A two-legged toy of 195 g has to stand on one of these at a time. The datum is the floor below the middle of the leg's outer face.

The leg is a 3 mm plate with its edges rounded to a 0.8 mm radius. Its lower edge, flat for about 35 mm, stands on your part. It has two M2 holes 12.5 mm apart, 6 mm above the floor, and its height will be set to suit your thickness.

The robot's middle plane is 33.9 mm inward. Its weight, 1.9 N, can fall up to 12.3 mm beyond that plane, and up to 34 mm behind your middle. The other foot reaches just as far across. It lands on the same floor about 26 mm ahead of yours or behind it, and the two must never touch.

Weight this low helps balance. Bare hands, indoor floors. 60,000 a year; one design for left and right.

The foot must reach under the body and leave room for its partner, so it is a U lying on its side. Two prongs 47.5 mm long end 13.6 mm beyond the middle plane. It is 71 mm long, so the heel lies 35.5 mm back. The prongs are 7 mm wide, and the 57 mm between them takes the other foot's prong with 19 mm to spare at each landing.

Steel 1 mm thick keeps the reach stiff and the weight low, about 11 g. If one prong took all the load, its root would see 1.9 x 38.2/(7 x 1²/6) = 62 MPa, well below yield.

A tab, 25 x 11 mm, is bent up against the leg's outer face for the two screws, with relief slots beside the bend. The piece is symmetrical front to back, so it fits either leg. A progressive die makes it, and tumbling takes off the burrs.

The part in CadQuery (millimetres):

```python
"""Foot."""

import math

import cadquery as cq

RIGHT, LEFT = -1, 1
SIDES = (RIGHT, LEFT)
M2_HOLE = 2.2
FOOT_T, FOOT_L, FOOT_BAR, PRONG_L, PRONG_W = 1, 71, 8, 47.5, 7
FOOT_CORNER_R, FOOT_INNER_R, PRONG_R = 4, 2.5, 2.5
TAB_W, TAB_H, TAB_R, BEND_R = 25, 11, 2, 0.8
RELIEF_W, RELIEF_DEPTH = 1.5, 2  # beside the bend
FOOT_SCREWS = [(-6.25, 6), (6.25, 6)]


def foot_sole():
    """The sole: the leg's outer face stands on y = 0, and the prongs point to +y."""
    outer, inner = FOOT_L / 2, FOOT_L / 2 - PRONG_W
    half = [(outer, 0), (outer, PRONG_L), (inner, PRONG_L), (inner, FOOT_BAR)]
    return (
        cq.Workplane("XY")
        .polyline(half + [(-x, y) for x, y in reversed(half)])
        .close()
        .extrude(FOOT_T)
        .edges("|Z and (not (<Y or >Y))")
        .fillet(FOOT_INNER_R)
        .edges("|Z and >Y")
        .fillet(PRONG_R)
        .edges("|Z and <Y")
        .fillet(FOOT_CORNER_R)
    )


def foot_tab():
    """The tab, bent up against the leg."""
    bend_z = FOOT_T + BEND_R
    inner_mid = BEND_R * math.sqrt(0.5)
    outer_mid = (BEND_R + FOOT_T) * math.sqrt(0.5)
    screws = (
        cq.Workplane("XZ")
        .pushPoints(FOOT_SCREWS)
        .circle(M2_HOLE / 2)
        .extrude(2 * FOOT_T, both=True)
    )
    return (
        cq.Workplane("YZ")
        .moveTo(BEND_R, 0)
        .lineTo(BEND_R, FOOT_T)
        .threePointArc((BEND_R - inner_mid, bend_z - inner_mid), (0, bend_z))
        .lineTo(0, TAB_H)
        .lineTo(-FOOT_T, TAB_H)
        .lineTo(-FOOT_T, bend_z)
        .threePointArc((BEND_R - outer_mid, bend_z - outer_mid), (BEND_R, 0))
        .close()
        .extrude(TAB_W / 2, both=True)
        .edges("|Y and >Z")
        .fillet(TAB_R)
        .cut(screws)
    )


reliefs = (
    cq.Workplane("XY")
    .pushPoints([(side * (TAB_W + RELIEF_W) / 2, 0) for side in SIDES])
    .slot2D(2 * RELIEF_DEPTH, RELIEF_W, 90)
    .extrude(FOOT_T)
)
bend_gap = cq.Workplane("XY").rect(TAB_W, 2 * BEND_R).extrude(FOOT_T)

result = foot_sole().cut(reliefs).cut(bend_gap).union(foot_tab())
```
